A pair of angular contact bearings fixes the lift screw of a robot's head. Something has to clamp them in their housing, so that the screw has no end play.

Measured from the axis of the upright screw and from the housing's face, which looks down:
- Outer rings 19 across; they stand 0.3 proud of the face.
- Inner rings, 11.5 across, and the 10 mm screw turn and must not be touched.
- Four M3 threads, 7 deep, at ±14.5 sideways and ±6 from front to back.
- A bumper begins 11.5 in front of the axis, a sensor 11.5 behind it. The face is 42 wide.
- At a hard stop the nut's bracket comes within 5 of the face.
- The screw pulls with up to 180 N along its axis.
- Quantity: 300 a year.

With only 5 mm under the housing, and 0.3 of that taken by the bearings, a 4 mm plate leaves 0.7. No screw head may stand out, so the four holes are countersunk.

The 16 mm opening lets the plate press on a rim 1.5 wide of the outer ring and stay more than 2 mm clear of the inner one. Because the rings stand proud, the plate bears on them and not on the housing, and the screws' pull clamps the pair.

That pull must stay small. Beside the opening only two strips, each 3 wide and 4 thick, resist bending, with a section modulus of 2 x 3 x 4² / 6 = 16 mm³. The screws pull 5.75 outside the middle of the rim. At the usual 1 N m an M3 screw pulls with about 1700 N, and 2 x 1700 x 5.75 / 16 = 1200 MPa would bend the plate for good, down to the housing. So the screws are tightened to 0.15 N m and secured with thread lock. That gives about 250 N each, 1000 N in all against the lift screw's 180 N, and 2 x 250 x 5.75 / 16 = 180 MPa, below the 235 MPa at which S235 yields.

The outline, 38 x 22 with rounded corners, keeps 0.5 from both bumper and sensor. A flat shape like this is laser-cut from S235 sheet, countersunk and zinc plated. Steel is stiffer than aluminium at the same thickness, which counts where the thickness is fixed.

CAD program (CadQuery, mm):

```python
"""Z retainer. x runs down the screw's axis, from the side that lies on the bearings, 0.3 below the housing's face; y runs sideways, z to the robot's front."""

import cadquery as cq

bearing = (8, 19, 6)
retainer_size = (38, 22)
retainer_holes = (29, 12)
RETAINER_T = 4
CLEAR = {3: 3.4, 4: 4.5, 5: 5.5, 8: 9}
m = 3
cone = round(2.24 * m, 2)  # ISO 10642

retainer = (
    cq.Workplane("YZ")
    .rect(*retainer_size)
    .extrude(RETAINER_T)
    .edges("|X")
    .fillet(3)
    .faces(">X")
    .workplane(origin=(0, 0, 0))
    .hole(bearing[1] - 2 * 1.5)
    .rarray(*retainer_holes, 2, 2)
    .cskHole(CLEAR[m], cone, 90)
)

result = retainer
```
